In our dispenser a sprung pawl slides down a cover, drops off its end and drives a toothed rack. The cover's height sets the dose. Please design it, for 20,000 a year.

In mm, at the middle setting: z above the handle's foot, d behind the rack's two lands.

- Lands: 0.7 wide, 5.6 apart; teeth 0.1 lower.
- Pawl: rests at z 117, d 1.2, with 1 N; drops at z 111.1; climbs back on a 41° slope. Pawl and slide fill the space behind, up to z 132.5.
- Wheel: rim down to z 140, back face at d 4.4, with a groove 3.6 wide and 1.8 deep at z 149.2. It shifts the cover ±2.
- Spring: 3.4 across, centred at d 8.5, pushes down from z 139.5 with 2 N.
- Case: channel 10.5 wide behind the wheel, where two ribs 3.9 apart back the cover at d 6.4 and flank the spring. Ribs 7.4 apart flank the rack, 0.8 in front of the lands, but rise to d 1.3 below z 116.

Once the lands have passed, the pawl must sink 1 mm.

This piece slides on the rack and in the wheel's groove and carries the pawl at every dose, so I mould it in acetal for low friction. The wheel is acetal too, and that pair drags and wears when dry, so the groove needs a film of silicone grease.

A tongue 1.2 mm thick holds the pawl at the required depth. It is 6.8 mm wide, so it bears on 0.6 mm of each land and passes between the raised ribs. Its end is bevelled at 41°, like the pawl, which can then climb back.

Above the pawl's travel the cover cranks back by 5 mm to pass behind the wheel. A 3.4 mm pin enters the groove by 1.6 mm. The cover both follows the wheel and rocks on this pin. A small shelf takes the spring, which keeps the pin on one flank of the groove.

From 10 mm above its end, the cover is 10 mm wide. Without lands under it, these wings sink 0.9 mm onto the ribs, 28 mm below the pin. Under the pawl, 32 mm below the pin, that gives 0.9 × 32/28 = 1.0 mm.

The model, in CadQuery:

```python
"""Tooth cover. Its tongue lies on the rack's lands. With less than a dose left it has no rack under it, and sinks with the pawl. Here z is the brief's, and y is its d less 11.4."""

import math

import cadquery as cq

DRAFT = 0.6
SEAM = -9
WHEEL_Z = 156.5
WHEEL_T = 4
SETTING = 3
CAM_R = 7.3
CAM_PIN_D = 3.4
CAM_DEPTH = 1.8
STEP_END = 107
RACK_BACK = -11.4
COVER_W = 10
TONGUE = (6.8, 10)
COVER_T = 1.2
COVER_BEVEL = (0.75, 0.85)
PLATE = (-6.4, -5.1)
BEAK_LEAD = 1.1
BIAS_Y = -2.9
BIAS_Z = (139.5, 150)
WHEEL_BACK = SEAM + WHEEL_T / 2
COVER_END, COVER_PIVOT, COVER_BACK = STEP_END + SETTING + BEAK_LEAD, (WHEEL_BACK - 1, WHEEL_Z - CAM_R), RACK_BACK + COVER_T


def rib(x0, x1, z0, z1, top, root):
    """A drafted bar along y, of that size at y = top. Subtracted, it is a pocket with its floor there."""
    spread = 2 * abs(root - top) * math.tan(math.radians(DRAFT))
    return (
        cq.Workplane("XZ", origin=((x0 + x1) / 2, top, (z0 + z1) / 2))
        .rect(x1 - x0, z1 - z0)
        .workplane(offset=top - root)
        .rect(x1 - x0 + spread, z1 - z0 + spread)
        .loft(ruled=True)
    )


def across(points, width):
    """A side profile of (y, z) points, extruded evenly about x = 0."""
    return cq.Workplane("YZ").polyline(points).close().extrude(width / 2, both=True)


COVER_PATH = [(COVER_BACK, COVER_END + COVER_BEVEL[1]), (COVER_BACK + 0.15, 135.4), (PLATE[1], 136.2), (PLATE[1], COVER_PIVOT[1] + CAM_PIN_D / 2 + 0.1)]

(width, length), top = TONGUE, COVER_PATH[-1][1]
outline = rib(-COVER_W / 2, COVER_W / 2, COVER_END + length, 170, RACK_BACK, 0).union(
    rib(-width / 2, width / 2, 100, 130, RACK_BACK, 0)
)
pin = (
    cq.Workplane("XZ", origin=(0, PLATE[0], COVER_PIVOT[1]))
    .circle(CAM_PIN_D / 2)
    .extrude(PLATE[0] - WHEEL_BACK + CAM_DEPTH - 0.2)
)
cover = (
    across([*COVER_PATH, (PLATE[0], top), (PLATE[0], 137.4), (RACK_BACK + 0.15, 136.8), (RACK_BACK, COVER_END), (COVER_BACK - COVER_BEVEL[0], COVER_END)], 2 * COVER_W)
    .intersect(outline)
    .union(rib(-1.7, 1.7, BIAS_Z[0] - 1.5, BIAS_Z[0] - 0.03, BIAS_Y + 1.7, PLATE[1]))  # seat of its spring
    .union(pin)
)

result = cover
```
